A turning tube chuck needs an upright, 120 a year; datums are the gearbox flange and the tube axis. In front sit a slewing bearing (bore 242 mm, pilot 312 mm, rear face at 27 mm, twelve M10 on 268 mm) and a gear case of 305 mm radius (rear face at 30 mm, four M8 on 550 mm), whose air fittings come through at radii 257, 268, 279 and 290 mm, 143 to 167 degrees from horizontal, anticlockwise as seen from the front, like all angles here; grease enters from behind at radii 134 and 240 mm, at 105 and 25 degrees. A gearbox (spigot 110 mm, four M8 on 130 mm) mounts behind, 300 mm out at 65 degrees, adjustable 0.5 mm either way to set the mesh, with its pinion's teeth from 34 mm; two ribbed steel feet, 240 to 325 mm from centre, end 205 mm below the axis, with open space between; one shackle lifts the chuck, about 280 kg, and half a bar adds 740 N.

Bearing, gearbox and gear case must stay true to each other, so one 30 mm plate carries all three. It ends 4 mm short of the pinion's teeth. S235 suits the welded feet, ribs and lifting lug. The outline is cut by plasma; the bearing's seat and all bores are machined after welding, square to the feet, because welding would pull them out of place.

- **Outline:** a disc of 305 mm radius closes the back of the gear case and hangs down between the feet. Flanks run from it to a base 650 mm wide, and an 80 mm radius ear backs the gearbox.
- **Bearing seat:** 312.04 mm across and 3 mm deep, so at nominal sizes a 312 mm pilot sits at most 0.02 mm off centre.
- **Gearbox seat:** lengthened 0.5 mm each way along the line of centres, to set the mesh.
- **Air:** four 24 mm holes give the fittings room.
- **Lifting:** by estimate the chuck's centre of mass lies 80 mm ahead of the middle of the plate's thickness, so from an eye in the plate itself the chuck would hang about 14 degrees nose down. A lug 20 mm thick and 50 mm high, bevelled and welded through to a tab on the plate's front, therefore holds a 22 mm eye right over the centre of mass and 325 mm above it, and one shackle carries the chuck level. Each 10 mm of error in the estimate tilts it about 2 degrees. The eye has 14 mm of metal round it; 280 x 9.81 / (2 x 14 x 20) = 5 MPa. The lug's root, 65 mm behind the eye, bends with 280 x 9.81 x 65 / (20 x 50 x 50 / 6) = 21 MPa. The lug clears the gear case by 10 mm and the turning drum by 13 mm. The centre of mass still lies 65 mm ahead of the feet, so the chuck would tip forward off them while they are loose: hands keep clear as they land, and the sling stays tight until they are screwed down.

The model, in OpenSCAD:

```openscad
// Chuck stand, drawn lying on its back: z runs forward along the tube's axis from the gearbox flange, and y points up.

$fn = 96;
eps = 0.01;

CORE_6 = 5;  // tap drill
CLEAR_8 = 9;  // ISO 273 medium
CLEAR_10 = 11;
PILOT = 0.04;
AXIS_Z = 810;  // height of the tube's axis
BED_Z = 245;  // underside of the machine bed's beams, over the floor
BEAM_H = 300;
BED_TOP = BED_Z + BEAM_H;
PAD_Y = [240, 325];
PAD_H = 35;
PAD_TOP = BED_TOP + PAD_H;
GEARBOX_BOLTS = 130;
GEARBOX_SPIGOT = 110;
MESH_SETTING = 1;  // a gearbox slides so far in its seat, to set the mesh to 0.02 of backlash
GEAR_MODULE = 3;
STAND_T = 30;
STAND_R = 305;
STAND_EAR = 80;
STAND_TAB = [0, 330];  // carries the lifting lug
STAND_TAB_R = 40;
LUG = [20, 50, 90];  // thick, high, long
LUG_EYE = [340, 95];  // y and z, right over the chuck's centre of mass
LUG_EYE_D = 22;  // takes a shackle
FRONT_PORT_ANGLE = 143;
FRONT_PORT_STEP = 8;
FRONT_PORT_WAY = 24;
NIPPLE_ANGLES = [105, 25];
STAND_FOOT_T = 25;
FRONT_TEETH = [160, 40];
FRONT_DRIVE_ANGLE = 65;
FRONT_CENTRES = GEAR_MODULE * (FRONT_TEETH[0] + FRONT_TEETH[1]) / 2;
RING_ID = 242;
RING_RACE = 314;
RING_BOLTS = [268, 360];
RING_PILOTS = [RING_RACE - 2, RING_RACE + 2];
RING_SEAT = 3;  // the bearing's inner ring sits so deep in the stand
CASE_BOLTS = 550;
SEAL_R = [257, 268, 279, 290];

function polar(r, angle) = [r * cos(angle), r * sin(angle)];

STAND_NIPPLES = [
    polar(RING_BOLTS[0] / 2, NIPPLE_ANGLES[0]),
    polar(GEAR_MODULE * FRONT_TEETH[0] / 2, NIPPLE_ANGLES[1])
];  // for the bearing and the gears
FRONT_DRIVE = polar(FRONT_CENTRES, FRONT_DRIVE_ANGLE);

low = PAD_TOP + STAND_FOOT_T - AXIS_Z;
tangent = atan2(low, PAD_Y[1]) + acos(STAND_R / norm([PAD_Y[1], low]));

module bolt_circle(d, count, start = 0) {
    for (k = [0 : count - 1])
        translate(polar(d / 2, start + 360 * k / count))
            children();
}

// The shape with its inside corners rounded.
module blended(radius) {
    offset(r = -radius) offset(delta = radius) children();
}

// Planetary square 115 mount, slotted toward the mesh.
module gearbox_seat(toward) {
    hull()
        for (way = [-MESH_SETTING / 2, MESH_SETTING / 2])
            translate(polar(way, toward))
                circle(d = GEARBOX_SPIGOT, $fn = 180);
    bolt_circle(GEARBOX_BOLTS, 4, start = 45)
        circle(d = 8);
}

module stand_outline() {
    blended(15, $fn = 360) {
        circle(STAND_R, $fn = 360);
        polygon([
            [-PAD_Y[1], low],
            [PAD_Y[1], low],
            polar(STAND_R, tangent),
            polar(STAND_R, 180 - tangent)
        ]);
        translate(FRONT_DRIVE)
            circle(STAND_EAR, $fn = 180);
        translate(STAND_TAB)
            circle(STAND_TAB_R, $fn = 180);
    }
}

module through_holes() {
    circle(d = RING_ID, $fn = 360);
    translate(FRONT_DRIVE)
        gearbox_seat(FRONT_DRIVE_ANGLE);
    bolt_circle(RING_BOLTS[0], 12)
        circle(d = CLEAR_10);
    bolt_circle(CASE_BOLTS, 4, start = 45)
        circle(d = CLEAR_8);
    // one round each air fitting
    for (k = [0 : len(SEAL_R) - 1])
        translate(polar(SEAL_R[k], FRONT_PORT_ANGLE + FRONT_PORT_STEP * k))
            circle(d = FRONT_PORT_WAY);
    for (p = STAND_NIPPLES)
        translate(p)
            circle(d = CORE_6);
}

// Welded to the tab, it reaches out over the gear case, so that one shackle carries the chuck level.
module lifting_lug() {
    difference() {
        translate([-LUG[0] / 2, LUG_EYE[0] - LUG[1] / 2, STAND_T - eps])
            cube([LUG[0], LUG[1], LUG[2] + eps]);
        translate([-LUG[0] / 2 - eps, LUG_EYE[0], LUG_EYE[1]])
            rotate([0, 90, 0])
                cylinder(d = LUG_EYE_D, h = LUG[0] + 2 * eps);
    }
}

module stand() {
    lifting_lug();
    difference() {
        linear_extrude(STAND_T)
            difference() {
                stand_outline();
                through_holes();
            }
        translate([0, 0, STAND_T - RING_SEAT])
            cylinder(d = RING_PILOTS[0] + PILOT, h = RING_SEAT + eps, $fn = 360);
        for (p = STAND_NIPPLES)
            translate([p[0], p[1], -eps])
                cylinder(d = 6, h = 8 + eps);
    }
}

stand();
```
